A wafer robot's arm works in vacuum at 0.1 mbar. This hub forms the turning joint at its elbow and again at its wrist, so one design must serve both.

- It turns on two bearings, 20 x 32 x 7 mm, on an axle whose 20 mm seat is 26 mm long.
- Two thin steel bands, each 4 mm wide, drive it. They lie one above the other, from 6 to 14 mm above its lower face, are wound opposite ways, and end on the hub.
- At the elbow the bands are 0.1 mm thick and come from a 106.1 mm pulley; the hub turns twice as far as that pulley. At the wrist they are 0.05 mm thick and come from a 26.48 mm pulley; the hub turns half as far.
- The next link sits on its upper face, with three M4 screws on a 40 mm circle.
- Tilting moment: 10 N m.
- No trapped air, no outgassing.
- 40 a year.

The ratio sets the skin. Measured at the band's middle, the elbow needs (106.1 + 0.1) / 2 - 0.1 = 53.0 mm, and the wrist comes to the same size.

I turn it from 304, which is clean in vacuum and takes small threads. The hub is 26 mm high, like the axle's seat. A bearing sits in each end, so their middles are 19 mm apart and the 10 N m becomes about 530 N on each. Their seats are ground to 31.99 mm for a light press fit. Between them the bore narrows to 29 mm, which leaves a shoulder for each ring.

Each band is held by its own M2 screw, at heights of 8 and 12 mm on opposite sides. These holes stop 5 mm short of the bore. Three M4 threads, 12 mm deep, take the next link. All these holes are blind, so their screws must be vented.

CAD program (CadQuery, mm):

```python
"""Vacuum hub pulley."""

import math
import cadquery as cq

UPPER_FLOOR = 8
TEETH = 34
BELT_PITCH = 5
HUB_D = round(TEETH * BELT_PITCH / math.pi - 1.14, 1)
HUB_H = 26
HUB_PCD = 40
ARM_BEARING, BEARING_PRESS = (20, 32, 7), 0.01  # 6804, on ground seats, between shoulders
BAND_W = 8
UPPER_BAND_Z = 16
BAND_SCREW = 2


def band_anchors(body, d, z, lower=1):
    """Two bands lie one above the other from z, wound opposite ways; each is screwed on by its end. 'lower' is the side of the lower one's screw."""
    for side, share in ((lower, 0.25), (-lower, 0.75)):
        screw = (
            cq.Workplane("XZ", origin=(0, side * (d / 2 - 7), z + share * BAND_W))
            .circle(BAND_SCREW / 2)
            .extrude(-side * 8)
        )
        body = body.cut(screw)
    return body


def arm_hub():
    """Elbow and wrist: it houses two bearings, and its skin is the pulley."""
    seat, wide = ARM_BEARING[1] - BEARING_PRESS, ARM_BEARING[2]
    lower = [(29, wide), (seat, wide), (seat, 0.5), (seat + 0.6, 0), (HUB_D - 0.6, 0), (HUB_D, 0.3)]
    profile = lower + [(d, HUB_H - z) for d, z in reversed(lower)]
    return (
        cq.Workplane("XZ")
        .polyline([(d / 2, z) for d, z in profile])
        .close()
        .revolve(360, (0, 0, 0), (0, 1, 0))
        .faces(">Z")
        .workplane(origin=(0, 0, HUB_H))
        .polarArray(HUB_PCD / 2, 0, 360, 3)
        .hole(4, 12)
    )


result = band_anchors(arm_hub(), HUB_D, UPPER_BAND_Z - UPPER_FLOOR - 2)
```
